This is the side of a robot trowel's gimbal that the tilt servo pulls on.

Set zero at the pivot, x along the member. A 20.04 mm pivot spigot is pressed in at zero. The gimbal's two end plates, 12 mm thick and 40 mm high, butt against the inner face, centred at x = −92 and +80 mm. Each has M6 threads 11 mm above and below the centre line and a 6 mm dowel between them. The servo's link pulls at x = +100 mm through an M8 screw; its ball is 34 mm out from the member's outer face.

The link force is 2 kN rated and 3 kN at the current limit, up and down. A fixed upright leaves 14 mm from the end plates' faces. It stands beside the pivot, and its outline clears the end plates' screw heads and the link's fixing at any tilt. Make 40 a year.

Building the lever into the gimbal's side saves a joint that would have to carry 200 Nm without play. It is milled from 12 mm 6061-T6 plate, which leaves 2 mm to the upright.

The plate is 40 mm high like the end plates, and runs from −98 to +116 mm. Bending is worst at the 20 mm pivot hole, where 2,800 mm³ of section modulus remains. Taking the full 200 Nm there gives 71 MPa, and 107 MPa at the current limit, well below the alloy's yield.

The link's offset also twists the nose by 2 kN × 40 mm = 80 Nm, about 50 MPa of shear. That weighs like 90 MPa of tension, or 130 MPa at the current limit, about half the yield, so I keep the full height out to the link's thread and taper only the last 16 mm. The M8 thread goes right through, and the screw fills 10 mm of it.

Dowel holes of 6 mm, reamed through, place the end plates; the 6.6 mm screw holes only clamp.

CAD program (build123d, mm):

```python
"""Lever plate."""

from typing import NamedTuple
from build123d import *

DOWEL = 6
PLATE = 12
GIMBAL_BAR = 20  # half the height of the side plates
GIMBAL_BOLT = 11
INNER_X = -98
OUTER_X = 74
PIN_SPIGOT = 20
SIDE_LEVER = 100  # from pivot to link; the tilt needs 160 Nm, and the servo gives 199 Nm here
UP = (0, 0, 1)
DOWN = (0, 0, -1)
LOW = (Align.CENTER, Align.CENTER, Align.MIN)
COARSE = {2.5: 0.45, 3: 0.5, 4: 0.7, 5: 0.8, 6: 1, 8: 1.25, 10: 1.5, 12: 1.75}
TAP_DRILL = {2.5: 2.05, 3: 2.5, 4: 3.3, 5: 4.2, 6: 5, 8: 6.8, 10: 8.5, 12: 10.2}
CLEAR = {2.5: 2.9, 3: 3.4, 4: 4.5, 5: 5.5, 6: 6.6, 8: 9}


class Bore(NamedTuple):
    """A hole from "at" along "way". kind: drill, tap, ream, or seat (milled, then bored to H7) and pocket (milled), both flat-bottomed."""
    at: tuple
    way: tuple
    d: float
    depth: float
    kind: str = "drill"
    blind: bool = False
    sink: float = 0

    @property
    def drilled(self):
        """Diameter and full depth that the drill leaves under a blind hole."""
        if self.kind == "tap":
            return TAP_DRILL[self.d], self.depth + 3 * COARSE[self.d]
        return (self.d - 0.2, self.depth + 0.55) if self.kind == "ream" else (self.d, self.depth)


def frame_at(point, z=UP, x=None):
    return Plane(origin=point, z_dir=z, x_dir=x).location


def through(points, d, t, kind="drill", sink=0):
    """Holes down through a plate that lies on z = 0."""
    return [Bore((x, y, t), DOWN, d, t, kind, sink=sink) for x, y in points]


def drill(bores):
    """Cuts the holes in the part that is being built."""
    for b in bores:
        with Locations(frame_at(b.at, b.way)):
            Cylinder(b.d / 2, b.depth, align=LOW, mode=Mode.SUBTRACT)
            if b.sink:
                Cone(b.sink / 2, b.d / 2, (b.sink - b.d) / 2, align=LOW, mode=Mode.SUBTRACT)
            if b.blind and b.kind in ("drill", "tap", "ream"):
                d, depth = b.drilled
                Cylinder(d / 2, depth, align=LOW, mode=Mode.SUBTRACT)
                with Locations((0, 0, depth)):
                    Cone(d / 2, 0, 0.3 * d, align=LOW, mode=Mode.SUBTRACT)


def polygon(points, radius=0):
    with BuildSketch() as sketch:
        Polygon(*(points if sum(a[0] * b[1] - a[1] * b[0] for a, b in zip(points, points[1:] + points[:1])) > 0 else points[::-1]), align=None)
        if radius:
            fillet(sketch.vertices(), radius)
    return sketch.sketch


def plate(sketch, t, bores=(), edge=0):
    with BuildPart() as part:
        extrude(sketch, t, dir=UP)
        if edge:
            levels = part.edges().group_by(Axis.Z)
            chamfer(levels[0] + levels[-1], edge)
        drill(bores)
    return part.part


SIDE_DOWELS = [(x + PLATE / 2, 0) for x in (INNER_X, OUTER_X)]
SIDE_SCREWS = [(x, y) for x, _ in SIDE_DOWELS for y in (-GIMBAL_BOLT, GIMBAL_BOLT)]
SIDE_PLATE_HOLES = through(SIDE_SCREWS, CLEAR[6], PLATE) + through(SIDE_DOWELS, DOWEL, PLATE, "ream") + through([(0, 0)], PIN_SPIGOT, PLATE, "ream")
LEVER_PLATE_HOLES = SIDE_PLATE_HOLES + through([(SIDE_LEVER, 0)], 8, PLATE, "tap")

tip, half = SIDE_LEVER + 16, 15
corners = [(INNER_X, -GIMBAL_BAR), (SIDE_LEVER, -GIMBAL_BAR), (tip, -half), (tip, half), (SIDE_LEVER, GIMBAL_BAR), (INNER_X, GIMBAL_BAR)]

result = plate(polygon(corners), PLATE, LEVER_PLATE_HOLES)
```
